- Reaches out from a welding robot's elbow and holds up the torch cable at the top of its arch.
- Datum: the rear edge of a steel foot plate, 60 mm long, which is screwed to the elbow. The hanger lies along the plate's outer face and is joined to it for good.
- At the far end it carries a 10 mm steel rod, also joined for good, with the cable's balancer on it. The rod crosses the hanger 886 mm along the foot's line and 187 mm to one side. It stands square to the hanger there, and 22° out of the plane of that offset.
- A snagged cable pulls with 150 N, up to 0.8 m from the foot's front edge, in any direction.
- It swings with the elbow, so weight counts.
- Spatter and knocks are normal.
- 400 a year.

One bend joins the two given points: 668 mm straight, 44° at a 60 mm radius, then 263 mm straight. A single bend in a stock tube needs no joint halfway.

The load is 150 N × 0.8 m = 120 N m at the foot's edge. A 20 × 3 mm tube has 597 mm³, which gives 201 MPa. S355 leaves a factor of 1.8 and welds readily to the foot and the rod. A solid 20 mm bar would see 153 MPa, but at about twice the weight.

The first 60 mm lie on the foot, so the weld runs along the tube and not just round its end. Near the tip, 18 mm from the end, a 10.2 mm hole goes through both walls. The rod passes right through and can be welded on both sides. The hole weakens the tube only where there is hardly any bending. The tube is painted after welding.

The part in CadQuery (millimetres):

```python
"""Hanger tube."""

import math
import cadquery as cq

HANGER_TUBE = 20
HANGER_WALL = 3
HANGER_END = 18
HANGER_TURN = 68
HANGER_FEEDS = (668, 263)
HANGER_BEND = 44
HANGER_RADIUS = 60
HANGER_ROD = 10


def bend_point(angle):
    """The point on the bend's middle line after a turn of so many degrees."""
    a = math.radians(angle)
    return (HANGER_FEEDS[0] + HANGER_RADIUS * math.sin(a), HANGER_RADIUS * (1 - math.cos(a)))


path = (
    cq.Workplane("XY")
    .lineTo(HANGER_FEEDS[0], 0)
    .threePointArc(bend_point(HANGER_BEND / 2), bend_point(HANGER_BEND))
    .polarLine(HANGER_FEEDS[1], HANGER_BEND)
)

tube = (
    cq.Workplane("YZ")
    .circle(HANGER_TUBE / 2)
    .circle(HANGER_TUBE / 2 - HANGER_WALL)
    .sweep(path)
)

# The cross hole near the tip, turned about the tube
bend = math.radians(HANGER_BEND)
turn = math.radians(HANGER_TURN)
along = cq.Vector(math.cos(bend), math.sin(bend), 0)
HANGER_TIP = cq.Plane(
    origin=cq.Vector(*bend_point(HANGER_BEND), 0) + along * (HANGER_FEEDS[1] - HANGER_END),
    xDir=along,
    normal=(math.sin(turn) * math.sin(bend), -math.sin(turn) * math.cos(bend), math.cos(turn)),
)
HANGER_HOLE = cq.Workplane(HANGER_TIP).circle((HANGER_ROD + 0.2) / 2).extrude(HANGER_TUBE, both=True)

result = tube.cut(HANGER_HOLE)
```
